- Datum: joint with the motor's frame, z = 0; +z points into the motor.
- Closes a servo motor's rear, and carries bearing, brake and encoder.
- Frame: bore 163; M6 screws at (−50, 79.5) and its quarter turns; 4 mm dowel at (50, 79.5).
- Bearing 62 × 16, z −6 to 10, 370 N radial. It floats on a 120 N wave washer, 2.8 high as fitted, and runs some 80 °C above room temperature.
- Brake: seat at z 5, bore 72, four M4 screws on a 152 circle at 10°, 190°, −14° and 166°, 4 mm dowel at 270°; 28.6 N m. Between diameters 76 and 132 it reaches back to z 2.
- Encoder cover: seat at z −13.5, bore 68, M4 screws at (±35, ±24). Inside it, a sensor holder for a 60 mm seat, with three M3 screws on a 48 circle at 30°, 150° and 270°.
- A 30 mm shaft passes through.
- Stay within 176 square. IP67; 6,000 a year.

Three assemblies share one axis here, so I want their seats in one piece: a die casting in A380, turned from both sides.

On the inside, a 162.96 mm spigot centres the plate in the frame. The bearing's boss is turned to 71.88 mm outside and so centres the brake too. Six ribs stiffen the dish between them and stop at z 1, 1 mm short of the brake's iron.

The bearing must slide, yet an aluminium seat opens by about 0.05 mm over the steel ring when 80 °C warmer (62 × 10e-6 × 80). An O-ring groove in the bore holds a cord that keeps the ring from creeping. The cord is too soft to centre it: under 370 N the warm ring lies against one side of the seat, about 0.025 mm off the axis.

Outside, a lip 5 mm high serves twice: its 67.8 mm outside carries the cover's O-ring, its 60 mm bore the sensor holder. The cover's threads are blind against water. The brake's holes go right through and need seals under their screws.

The part in CadQuery (millimetres):

```python
"""Rear plate."""

import math
import cadquery as cq

DRAFT = 1  # degrees, on castings and mouldings
STOCK = 0.6  # on the machined faces of die castings
PLAY = 0.04  # on the diameter of spigots and slip fits, finish-turned to H7/g6
LEAD_IN = 0.5
ROOT = 0.5  # radius at turned shoulders
CORD_GROOVE_W = 2.15
CORD_GROOVE_DEEP = 1.2
CLEAR = {3: 3.4, 4: 4.5, 5: 5.5, 6: 6.6}  # clearance holes, by thread
RIB_W = 4
SPIGOT_H, SPIGOT_WALL = 5, 4.5
REAR_BEARING, REAR_BEARING_Z = (30, 62, 16), -153  # 6206
WAVE_WASHER = dict(od=61.6, bore=52.3, t=0.7, high=2.8)  # free height 5.5
FRAME_HALF, CHANNEL, CHANNEL_SLOPE = 87, 58, 7
FRAME_REAR_Z = -147
DEEP_GROOVES = [(24.5, 29.5, 81), (31.5, 36.5, 78.5), (38.5, 44, 77)]  # from, to, floor
REAR_BORE = 163
BOLT_X = -50
BOLT_Y = 79.5
DOWEL_AT, DOWEL_D, DOWEL_L, DOWEL_DEEP = (-BOLT_X, BOLT_Y), 4, 10, 7
PLATE_T, PAD_H = 7, 6.5
PAD_LONG, PAD_WIDE, PAD_NARROW, PAD_RIB = 80, 59, 56, 1.5
BRAKE_SCREW_PCD, BRAKE_SCREW_ANGLES = 152, (10, -14)
BRAKE_DOWEL_ANGLE = 270
COVER_SCREW_X, COVER_SCREW_Y, COVER_THREAD_DEEP = 35, 24, 8
REAR_BOSS_D, REAR_BOSS_H, PLATE_RIBS = 72, 11, 6
COVER_BORE, HOLDER_SEAT_D, SHAFT_PASS_D = 68, 60, 31
BACK_H = 3
COVER_RIB_W = 9
HOLDER_PCD = 48
HOLDER_START = 30
DOWEL_OUT = DOWEL_L - DOWEL_DEEP
REAR_FACE_Z = FRAME_REAR_Z - PLATE_T
PAD_Z = REAR_FACE_Z - PAD_H
WAVE_SEAT_Z = REAR_BEARING_Z - WAVE_WASHER["high"]


def polar(radius, angle):
    return radius * math.cos(math.radians(angle)), radius * math.sin(math.radians(angle))


def around(radius, count, start=0):
    return [polar(radius, start + k * 360 / count) for k in range(count)]


def corners(x, y):
    return [(x, y), (-x, y), (-x, -y), (x, -y)]


def pinwheel(x, y):
    return [(x, y), (-y, x), (-x, -y), (y, -x)]


def lean(depth, angle=DRAFT):
    """How far a drafted wall moves over that depth."""
    return abs(depth) * math.tan(math.radians(angle))


BOLTS = pinwheel(BOLT_X, BOLT_Y)
BRAKE_SCREWS = [spot for angle in BRAKE_SCREW_ANGLES for spot in around(BRAKE_SCREW_PCD / 2, 2, angle)]
COVER_SCREWS = corners(COVER_SCREW_X, COVER_SCREW_Y)
HOLDER_SCREWS = around(HOLDER_PCD / 2, 3, HOLDER_START)
BRAKE_DOWEL_AT = polar(BRAKE_SCREW_PCD / 2, BRAKE_DOWEL_ANGLE)


def outline(points, plane="XY", z=0):
    """A closed wire through points (x, y), or (x, y, corner radius)."""
    spots = [cq.Vector(*p[:2]) for p in points]
    turns = []
    for k, spot in enumerate(spots):
        if len(points[k]) == 3:
            radius = points[k][2]
            back = (spots[k - 1] - spot).normalized()
            ahead = (spots[(k + 1) % len(spots)] - spot).normalized()
            half = back.getAngle(ahead) / 2
            reach = radius / math.tan(half)
            middle = spot + (back + ahead).normalized() * (radius / math.sin(half) - radius)
            turns.append((spot + back * reach, middle, spot + ahead * reach))
        else:
            turns.append((spot,))
    first = turns[-1][-1]
    wire = cq.Workplane(plane, origin=(0, 0, z)).moveTo(first.x, first.y)
    for start, *arc in turns:
        wire = wire.lineTo(start.x, start.y)
        if arc:
            wire = wire.threePointArc(*arc)
    return wire.close()


def inset(points, by):
    """The points of a counter-clockwise outline whose walls have all moved inward."""
    moved = []
    for k, (x, y, *radii) in enumerate(points):
        x0, y0 = points[k - 1][:2]
        x1, y1 = points[(k + 1) % len(points)][:2]
        a, b = math.atan2(y - y0, x - x0), math.atan2(y1 - y, x1 - x)
        step = by / (1 + math.cos(b - a))
        radii = [radius - math.copysign(by, math.sin(b - a)) for radius in radii]
        moved.append((x - step * (math.sin(a) + math.sin(b)), y + step * (math.cos(a) + math.cos(b)), *radii))
    return moved


def turned(points):
    """A solid revolved about z, from the points (radius, z) of its half section."""
    return outline(points, "XZ").revolve(360, (0, 0), (0, 1))


def drafted(points, start, end, angle=DRAFT, radius=0):
    """A prism over an outline that lies at z = start and narrows toward z = end, where its edges may be rounded."""
    foot = outline(points, z=start).val()
    top = outline(inset(points, lean(end - start, angle)), z=end).val()
    prism = cq.Workplane(obj=cq.Solid.makeLoft([foot, top], True))
    if radius:
        prism = prism.faces(">Z" if end > start else "<Z").edges().fillet(radius)
    return prism


def pin(d, start, end, angle=DRAFT):
    """A round boss or cored hole, d across at z = start, that narrows toward z = end."""
    return cq.Solid.makeCone(d / 2, d / 2 - lean(end - start, angle), abs(end - start),
                             cq.Vector(0, 0, start), cq.Vector(0, 0, end - start))


def drilled(d, start, end, drill=None, drill_end=None):
    """A blind hole from z = start to end; a tapped one goes on at its tap drill's size."""
    drill, drill_end = drill or d, end if drill_end is None else drill_end
    tip = drill_end + math.copysign(0.18 * drill, end - start)
    step = [(drill / 2, end), (drill / 2, drill_end)] if drill < d else []
    return turned([(0, start), (d / 2, start), (d / 2, end), *step, (0, tip)]).val()


def tapped(d, start, deep, way):
    """A blind metric thread, drilled three pitches deeper."""
    pitch = {3: 0.5, 4: 0.7, 5: 0.8, 6: 1}[d]
    return drilled(d, start, start + way * deep, d - pitch, start + way * (deep + 3 * pitch))


def placed(shape, spots):
    """Copies of a shape at each of the spots (x, y)."""
    return cq.Workplane("XY").pushPoints(spots).eachpoint(lambda loc: shape.moved(loc))


def through(d, spots):
    """Cutters for holes right through the plate."""
    return cq.Workplane("XY", origin=(0, 0, -30)).pushPoints(spots).circle(d / 2).extrude(60)


def cord_groove(bore, z):
    """An O-ring groove about z, on a spigot that enters this bore."""
    floor, half = bore / 2 - CORD_GROOVE_DEEP, CORD_GROOVE_W / 2
    return turned([(floor, z - half), (bore / 2 + 1, z - half), (bore / 2 + 1, z + half), (floor, z + half)])


def body_outline(bolt_seats=False):
    """The cross that frame and rear plate share: a flat top, and deep grooves in the sides and the underside."""
    points = []
    for side in range(4):
        half = [(CHANNEL, CHANNEL + CHANNEL_SLOPE, 1.5), (CHANNEL, FRAME_HALF, 1)]
        if side:
            for start, end, floor in reversed(DEEP_GROOVES):
                half += [(end, FRAME_HALF, 0.9), (end, floor, 1.2), (start, floor, 1.2), (start, FRAME_HALF, 0.9)]
        other = [(-x, y, r) for x, y, r in reversed(half)]
        if bolt_seats and side:  # the last groove slopes up to leave a seat for the washer
            start, end, floor = DEEP_GROOVES[-1]
            other[-5:-3] = [(-start, FRAME_HALF - 5.5, 1)]
        points += [(*pinwheel(x, y)[side], r) for x, y, r in half + other]
    return points


PAD_FACE, WAVE_SEAT = PAD_Z - FRAME_REAR_Z, WAVE_SEAT_Z - FRAME_REAR_Z
REAR_CORD, COVER_CORD, SEAT_CORD = 2.2, PAD_FACE - 2.4, 2
REAR_SPIGOT_R, BRAKE_PILOT_R, COVER_SPIGOT_R = (REAR_BORE - PLAY) / 2, (REAR_BOSS_D - 3 * PLAY) / 2, (COVER_BORE - 0.2) / 2
PLATE_INNER_FACES = [(REAR_BEARING[1] / 2 - 2, REAR_BOSS_H), (BRAKE_PILOT_R - LEAD_IN, REAR_BOSS_H), (BRAKE_PILOT_R, REAR_BOSS_H - LEAD_IN), (BRAKE_PILOT_R, SPIGOT_H, ROOT),
                     (REAR_SPIGOT_R - LEAD_IN, SPIGOT_H), (REAR_SPIGOT_R, SPIGOT_H - LEAD_IN), (REAR_SPIGOT_R, 0, ROOT), (106, 0)]
PLATE_BEARING_BORE = [(REAR_BEARING[1] / 2 + LEAD_IN, REAR_BOSS_H), (REAR_BEARING[1] / 2, REAR_BOSS_H - LEAD_IN), (REAR_BEARING[1] / 2, WAVE_SEAT),
                      (SHAFT_PASS_D / 2, WAVE_SEAT), (SHAFT_PASS_D / 2, PAD_FACE - 1)]
PLATE_PAD_FACES = [(HOLDER_SEAT_D / 2 - 2, PAD_FACE - SPIGOT_H), (COVER_SPIGOT_R - LEAD_IN, PAD_FACE - SPIGOT_H), (COVER_SPIGOT_R, PAD_FACE - SPIGOT_H + LEAD_IN), (COVER_SPIGOT_R, PAD_FACE), (52, PAD_FACE)]
PLATE_HOLDER_SEAT = [(HOLDER_SEAT_D / 2 + LEAD_IN, PAD_FACE - SPIGOT_H), (HOLDER_SEAT_D / 2, PAD_FACE - SPIGOT_H + LEAD_IN), (HOLDER_SEAT_D / 2, PAD_FACE), (SHAFT_PASS_D / 2 - 2, PAD_FACE)]


def pad_outline(grow=0.0):
    """The stepped outline of the encoder's pad and of its cover's foot."""
    long, wide, narrow, rib = PAD_LONG / 2 + grow, PAD_WIDE / 2 + grow, PAD_NARROW / 2 + grow, COVER_RIB_W / 2 + grow
    quarter = [(long + PAD_RIB, rib - 0.5, 1), (long, rib + 1, 1), (long, wide, 3), (narrow, wide, 3), (narrow, long, 2)]
    half = quarter + [(-x, y, r) for x, y, r in reversed(quarter)]
    return half + [(-x, -y, r) for x, y, r in half]


def rear_plate_casting():
    spigot, inside, boss, seat = REAR_BORE / 2 + STOCK, REAR_BORE / 2 - SPIGOT_WALL - 0.5, REAR_BOSS_D / 2 + STOCK, REAR_BEARING[1] / 2 - STOCK
    ring_end, boss_end, pad, lip_end, floor = SPIGOT_H + STOCK, REAR_BOSS_H + STOCK, PAD_FACE - STOCK, PAD_FACE - SPIGOT_H - STOCK, -3.5
    casting = (
        drafted(body_outline(bolt_seats=True), STOCK, -PLATE_T, radius=0.6)
        .union(drafted(pad_outline(0.2), -PLATE_T, pad, 1.7))
        .union(turned([(0, pad), (COVER_BORE / 2 + STOCK + 0.1, pad), (COVER_BORE / 2 + STOCK - 0.1, lip_end), (0, lip_end)]))
    )
    # Inside: the spigot, the bearing boss, ribs and the bosses of the screws
    rib = drafted(corners((inside - boss) / 2 + 2, RIB_W / 2 + 0.2), floor - 1, SPIGOT_H - BACK_H - 1, 2).val()
    ribs = cq.Workplane("XY").polarArray((inside + boss) / 2, 30, 360, PLATE_RIBS).eachpoint(lambda loc: rib.moved(loc))
    casting = (
        casting
        .union(turned([(0, STOCK), (spigot + 0.1, STOCK), (spigot - 0.1, ring_end), (0, ring_end)]))
        .cut(turned([(0, ring_end), (inside, ring_end), (inside - 0.5, floor, 2), (0, floor)]))
        .union(turned([(0, boss_end), (boss - 0.1, boss_end), (boss + 0.4, floor + 1.5, 2), (boss + 3, floor), (0, floor)]))
        .union(ribs)
        .union(placed(pin(9, floor - 1, 0, 2), COVER_SCREWS))
        .union(placed(pin(10.5, floor - 1, ring_end, 2), BRAKE_SCREWS))
        .cut(placed(pin(CLEAR[4] - 0.5, ring_end, floor, 2), BRAKE_SCREWS))
        .union(placed(pin(9, floor - 1, ring_end, 2), [BRAKE_DOWEL_AT]))
        .cut(placed(pin(DOWEL_D - 0.5, ring_end, SPIGOT_H - DOWEL_OUT - 1, 2), [BRAKE_DOWEL_AT]))
        .cut(turned([(0, boss_end), (seat + 0.3, boss_end), (seat - 0.3, WAVE_SEAT + STOCK, 1), (SHAFT_PASS_D / 2 - STOCK + 0.15, WAVE_SEAT + STOCK), (SHAFT_PASS_D / 2 - STOCK - 0.15, pad),
                     (HOLDER_SEAT_D / 2 - STOCK - 0.2, pad, 1), (HOLDER_SEAT_D / 2 - STOCK + 0.2, lip_end), (0, lip_end)]))
    )
    # Under the cover's foot: cored leads for its screws, and cores that thin the pad
    moat = COVER_BORE / 2 + 1.2
    return (
        casting
        .cut(placed(pin(3.1, pad, -PLATE_T + 2, 2), COVER_SCREWS))
        .cut(placed(pin(4, pad, -PLATE_T, 3), corners(PAD_NARROW / 2 - 4.5, PAD_LONG / 2 - 4.5)))
        .cut(turned([(moat, pad), (moat + 0.3, pad + 5.5, 0.8), (moat + 2.7, pad + 5.5, 0.8), (moat + 3, pad)]))
    )


plate = (
    rear_plate_casting()
    .cut(turned([*PLATE_INNER_FACES, (PLATE_INNER_FACES[-1][0], 20), (PLATE_INNER_FACES[0][0], 20)]))
    .cut(turned([(0, REAR_BOSS_H), *PLATE_BEARING_BORE, (0, PAD_FACE - 1)]))
    .cut(turned([*PLATE_PAD_FACES, (PLATE_PAD_FACES[-1][0], -30), (PLATE_PAD_FACES[0][0], -30)]))
    .cut(turned([(0, PAD_FACE - SPIGOT_H), *PLATE_HOLDER_SEAT, (0, PAD_FACE)]))
    .cut(cord_groove(REAR_BORE, REAR_CORD))
    .cut(cord_groove(COVER_BORE, COVER_CORD))
    # An O-ring in the seat keeps the floating bearing from creeping when the plate is warm
    .cut(cq.Workplane("XY", origin=(0, 0, SEAT_CORD)).cylinder(CORD_GROOVE_W, REAR_BEARING[1] / 2 + CORD_GROOVE_DEEP))
    .cut(placed(drilled(DOWEL_D + 0.2, SPIGOT_H, SPIGOT_H - DOWEL_OUT - 1), [BRAKE_DOWEL_AT]))
    .cut(through(CLEAR[6], BOLTS))
    .cut(through(CLEAR[4], BRAKE_SCREWS))
    .cut(through(3, HOLDER_SCREWS))
    .cut(placed(tapped(4, PAD_FACE, COVER_THREAD_DEEP, 1), COVER_SCREWS))
    .cut(placed(drilled(DOWEL_D + 0.2, 0, -DOWEL_OUT - 1), [DOWEL_AT]))
)

result = plate
```
